- Where one link of a robot's wrist turns against the next, a rubber band covers the gap. Its edge must not rub on painted metal; this part gives it something to slide on.
- Datum: the end face of the turning housing, which has a 70 mm bore. A lip seal sits 2 mm inside that bore.
- The next link's end face lies 1.3 mm outside the datum. It is 72.6 mm across outside, and a spigot 67 mm across stands inside it.
- The band is stretched over those 72.6 mm and reaches back over the gap.
- Motion: 180°/s, a full turn each way. Load: only the rubber's light grip.
- Spilt drinks and cleaning cloths; no lubrication.
- 12,000 a year.

Rubber on a dry ring calls for a slippery plastic that water doesn't swell: acetal. At 12,000 a year it is injection moulded.

The section is an L. A collar 1 mm thick fills the 1.3 mm gap and leaves 0.3 mm free. A spigot 2 mm deep reaches into the housing's bore as far as the seal. The spigot has 0.4 mm of play on the radius, so the ring floats and needs no fastening. It can't fall out, since its 66.2 mm bore is smaller than the 67 mm spigot beside it.

The collar is 72.1 mm across, a little under the band's seat, so the rubber closes onto it lightly. A moulding gate leaves a stub that would cut the rubber. It therefore sits on a flat sunk 1 mm into the rim.

CAD program (build123d, mm):

```python
"""Small wear ring. The datum, the housing's end face, lies at Z = -47.2, and the next link lies toward -Z."""

import math
from collections import namedtuple
from build123d import *

MODULE_SIZES = dict(
    name=("Large", "Small"),
    barrel_r=(58.5, 38),
    port_r=(57.5, 37.3),
    blend=(7, 7),  # between barrel and port
    mouth=(-62.6, -47.2),  # output end of the housing
    shoulder=(62.6, 44.8),  # end of the port, where its rubber band starts
    rim=((11, 43, 62), (5, 24.5, 42)),  # height of the lid's seat at the back, in the middle and at the port
    room_r=(54.6, 34.7),  # inside the barrel, on the web
    web=(4, 3),  # wall between gear and motor
    window=((-6, 32, 18), (-5, 21, 14)),  # wire way into the port: from, to, width
    boss=((47, 8, 14), (26.5, 6.4, 11)),  # of the gear screws: inner radius, width, height
    lid_top=(71, 55.5),
    lid_round=(8, 9),
    lid_draft=(1.5, 2),
    lid_screw=(12, 6),  # M3
    lid_floor=(3, 1.5),  # under the screws' seals
    gear_face=(-54, -41),  # output face of the gear
    gear_seat=(-20, -17.5),  # its flexspline flange, on the web
    gear_r=(55, 35),
    gear_grip=(22, 14),  # outer ring and flexspline flange
    gear_screws=((12, 51, 4, 30), (9, 32, 3, 20)),  # count, radius, thread, length
    race_r=(42.5, 25.5),  # crossed rollers
    rollers=((36, 5), (28, 3.5)),  # count, diameter
    teeth_r=(31.4, 17.8),
    cam_width=(9, 6),
    flange_screws=((12, 35.75, 4, 12), (8, 22, 3, 10)),
    face_seal=(64, 37),  # bore of the O-ring between toothed ring and output flange, inside the screws
    flange_web=(5, 4),
    seal_r=(48.5, 30),  # land of the lip seal
    shaft_seal=((11, 14, 4), (7, 10, 3)),  # between motor shaft and output flange: radii, width
    flange_hub=(8, 6),  # seat of the wire tube
    wear_collar=(1.6, 1),
    stator_r=(35, 25),
    stack=(18, 8),
    winding=(5, 4),  # height of the end windings
    gap_r=(25.5, 17.5),  # stator bore
    rotor_bore=(15, 10),  # radius
    cup_wall=(3.5, 2.5),  # round the stator
    cup_top=(16, 4.5),
    pilot=(3.5, 2.5),  # of the end shield in the cup
    bearing=(("6805", 12.5, 14.42, 18.5, 7), ("6803", 8.5, 9.94, 13, 5)),  # radii of bore, inner ring and outside, width
    shaft_end_r=(11.5, 7.5),  # seats of wave generator and brake star
    sleeve_r=(14, 9.5),  # between wave generator and front bearing
    shaft_bore=(9.5, 6),  # radius
    tube=((7, 8.5), (3.75, 5)),  # radii of the wire tube
    tube_bearing=(("6703", 11.5, 4), ("6700", 7.5, 4)),  # under the output encoder: outer radius, width
    star=((6, 28), (4, 18)),  # arms, tip radius
    clutch=(150, 35),  # newtons of its wave spring, as fitted
    preload_free=(3, 1.8),  # height of the wave spring
    code_r=(20.5, 13),  # encoder rings
    post_r=(49, 31),  # circle of standoffs and lid screws
    posts=((45, 135, 225, 315), (60, 180, 300)),
    board_r=(53.5, 34.6),
    flat=(41, 27.5),  # the board ends here, so that wires pass
    bays=(((0, 90, 270), 28), ((0, 120, 240), 17.2)),  # of the heat-sink plate: directions, distance
    reader_angle=(90, 120),  # output encoder
    guide_angle=(225, 300),  # foot of the wire guide
    bridge=((22, 7.5, 7), (14, 5, 5)),  # row of six transistors: x, pitch, width
    plugs=((("Nano-Fit", 270, 36, 6), ("PH", 270, 36, -6), ("Nano-Fit", 0, 36.5, -5), ("PH", 0, 36.8, -16.5), ("MR30", 0, 36.5, 5.5), ("ZH", 90, 38, 16)),
           (("Nano-Fit", 240, 24, 1.2), ("PH", 240, 24, -8.8), ("Nano-Fit", 0, 23, -4.7), ("PH", 0, 23, -14.6), ("VH", 0, 22.4, 5.4), ("ZH", 120, 24, 10), ("XH", 240, 24, 9))),  # from J1: series, bay, distance, aside
    amps=((8, 8.2), (4, 2.4)),  # handed on to the next joint, and in the motor
    torque=((67, 150), (7.8, 28)),  # the gear's life rating and the joint's peak, N m; the gears bear 108 and 11 on average, and the motors lift 95 and 18 without end
)
LARGE, SMALL = map(namedtuple("Module", MODULE_SIZES)._make, zip(*MODULE_SIZES.values()))
WEAR_SPIGOT = 2
WEAR_PLAY = 0.4
GATE_FLAT = 1  # on a wear ring's rim: it sinks the gate's vestige clear of the rubber band
NECK_R = 42
CLAMP_DEPTH = 14.5
COLLAR_R = 36.3


def chamfered(corners):
    """An outline of (r, z); a third number chamfers that corner."""
    points = []
    for before, corner, after in zip([corners[-1], *corners], corners, [*corners[1:], corners[0]]):
        for other in (before, after) if len(corner) > 2 else ():
            share = corner[2] / math.dist(corner[:2], other[:2])
            points.append(tuple(c + (o - c) * share for c, o in zip(corner[:2], other)))
        if len(corner) == 2:
            points.append(corner)
    return points


def half_section(corners):
    with BuildSketch(Plane.XZ) as sketch:
        with BuildLine():
            Polyline(*chamfered(corners), close=True)
        make_face()
    return sketch.sketch


j = SMALL

outer = (NECK_R + CLAMP_DEPTH if j is LARGE else COLLAR_R) - 0.25
inner, seat, foot, top = j.gear_r - 1.9, j.gear_r - WEAR_PLAY, j.mouth - j.wear_collar, j.mouth + WEAR_SPIGOT
with BuildPart() as ring:
    revolve(half_section([(inner, foot), (outer, foot), (outer, j.mouth), (seat, j.mouth), (seat, top, 0.3), (inner, top)]), Axis.Z)
    split(bisect_by=Plane.YZ.offset(outer - GATE_FLAT), keep=Keep.BOTTOM)

result = ring.part
```
